Two open slots run up the front of a bench robot's column. Keep fingers that enter them off the belt stage and mains wires at its foot. Datum: x from the column's middle, y back from an axis 66 mm before its front face, z from the bench.

- Slots: x 34 to 50.5 on both sides, in a wall ending at y 70. The base plate's top is at z 10.
- Screw ports behind the wall: x 22.7 to 29.3 on both sides, back to y 75.3.
- Belt and wheels: x −17 to 73, forward to y 75.5, up to z 75.
- Motor plate to fix to: top at z 79, M3 threads at x −31 and −19, y 92. Its post, x −6 to 16 and y 88 to 96, continues upward.
- Lift belt: right side, behind y 119. Wires: left side, out to x −70, back to y 145.
- Mains cover: 2 mm plastic, lies on the guard under the same two screws and shuts the room on its left, out to x −71.
- The carriage descends to z 93.

The piece enters through the 101 mm front opening after the post is up. Dry indoor air; 400 a year.

The guard needs a roof over the belt and something upright behind each slot. Sheet does both with one bend line, so it is laser cut from 2 mm 5052, which bends at a 2 mm inside radius, and then anodised.

The roof lies on the motor plate at z 79, over 4 mm above the belt. It is 100 mm wide, to pass the 101 mm opening. Two tabs, each 20 mm wide, hang at y 70.5, just behind the wall. They start at x 30, clear of the screw ports, and end 0.5 mm above the base. The middle between them stays open, since there is no slot there.

On the right the roof stops at y 116, 3 mm before the lift belt. On the left a tail runs on to y 145 over the wires, as far out as x −50; the mains cover guards those beyond. A 30 × 11 mm opening lets the guard down over the post, and two 3.4 mm holes take the screws.

The guard alone leaves the belt open on the right: the wheel runs on to x 73, 23 mm past the roof, and a finger that passes over the roof can bend down there and touch it. A roof that wide wouldn't pass the opening, so a second 2 mm plastic cover shuts this room. It is asked of the mains cover's designer: y 73 to 116, from x 30 to within 3 mm of the column's side, which curves from x 72.5 at y 73 to x 86 at y 116. A notch in its edge clears the column's screw port, which stands in to x 72.4 at y 87 to 97. The cover goes in on edge, to the right of the post, and is laid down on the roof, which has two M3 threads for it at x 40, y 84 and 108. M3 × 4 screws end flush under the roof, clear of the belt. The robot must not run without this cover.

The part in build123d (millimetres):

```python
"""Drive guard. Keeps a finger in either slot from the first belt stage and the mains wires."""

from build123d import *

LIFT_LOW = 180
CLEAR = {2: 2.4, 2.5: 2.9, 3: 3.4, 4: 4.5, 5: 5.5, 6: 6.6}
BASE_T = 10
MOTOR_PLATE_X, MOTOR_PLATE_Y, MOTOR_PLATE_T, MOTOR_PLATE_TOP, MOTOR_PLATE_POST = (-38, 16), 88, 8, 79, 22
BUMPER_H = 16
GUARD_W, GUARD_T, GUARD_FRONT, GUARD_REAR, GUARD_TAB, GUARD_SCREWS = 100, 2, 70.5, 116, 20, [(-31, 92), (-19, 92)]
GUARD_TAIL = (-16, 145)
RIGHT_COVER_SCREWS = [(40, 84), (40, 108)]  # M3 threads, for the plastic cover over the wheel's right side
BAR_LOW = -15


def row(count, pitch, middle=0):
    return [middle + (k - (count - 1) / 2) * pitch for k in range(count)]


def area(x, y, mode=Mode.ADD):
    """A rectangle between the limits x and y."""
    with Locations((min(x), min(y))):
        Rectangle(abs(x[1] - x[0]), abs(y[1] - y[0]), align=Align.MIN, mode=mode)


def raise_between(sketch, low, high, mode=Mode.ADD, plane=Plane.XY):
    extrude(plane.offset(low) * sketch, amount=high - low, dir=plane.z_dir, mode=mode)


def corners_at(sketch, *points):
    return [sketch.vertices().sort_by_distance((*p, 0))[0] for p in points]


LOWER_BUMPER = (MOTOR_PLATE_X[1] - MOTOR_PLATE_POST / 2, MOTOR_PLATE_Y + MOTOR_PLATE_T / 2, LIFT_LOW + BAR_LOW - BUMPER_H)
GUARD_BEND, GUARD_FOOT = (GUARD_FRONT + 2 * GUARD_T, MOTOR_PLATE_TOP - GUARD_T), BASE_T + 0.5
GUARD_TABS = [row(2, GUARD_TAB, x) for x in row(2, GUARD_W - GUARD_TAB)]


def guard_roof(front):
    """With its two tabs as far as front; the bumper's post passes through it."""
    with BuildSketch() as roof:
        area(row(2, GUARD_W), (GUARD_BEND[0] + 2.5, GUARD_REAR))
        area((-GUARD_W / 2, GUARD_TAIL[0]), (GUARD_REAR, GUARD_TAIL[1]))
        fillet(corners_at(roof, (GUARD_W / 2, GUARD_REAR), GUARD_TAIL, (-GUARD_W / 2, GUARD_TAIL[1])), 4)
        for tab in GUARD_TABS:
            area(tab, (front, GUARD_BEND[0] + 2.5))
        with Locations((LOWER_BUMPER[0] - 3, LOWER_BUMPER[1])):
            RectangleRounded(MOTOR_PLATE_POST + 8, MOTOR_PLATE_T + 3, 1, mode=Mode.SUBTRACT)
        with Locations(*GUARD_SCREWS):
            Circle(CLEAR[3] / 2, mode=Mode.SUBTRACT)
        with Locations(*RIGHT_COVER_SCREWS):
            Circle(3 / 2, mode=Mode.SUBTRACT)
    return roof.sketch


y, z = GUARD_BEND
with BuildPart() as guard:
    raise_between(guard_roof(y), MOTOR_PLATE_TOP, MOTOR_PLATE_TOP + GUARD_T)
    with BuildSketch(mode=Mode.PRIVATE) as side:
        with Locations(GUARD_BEND):
            Circle(2 * GUARD_T)
            Circle(GUARD_T, mode=Mode.SUBTRACT)
        area((GUARD_FRONT, y), (z, z + 2 * GUARD_T), Mode.INTERSECT)
        area((GUARD_FRONT, GUARD_FRONT + GUARD_T), (GUARD_FOOT, z))
    for tab in GUARD_TABS:
        raise_between(side.sketch, *tab, plane=Plane.YZ)

result = guard.part
```
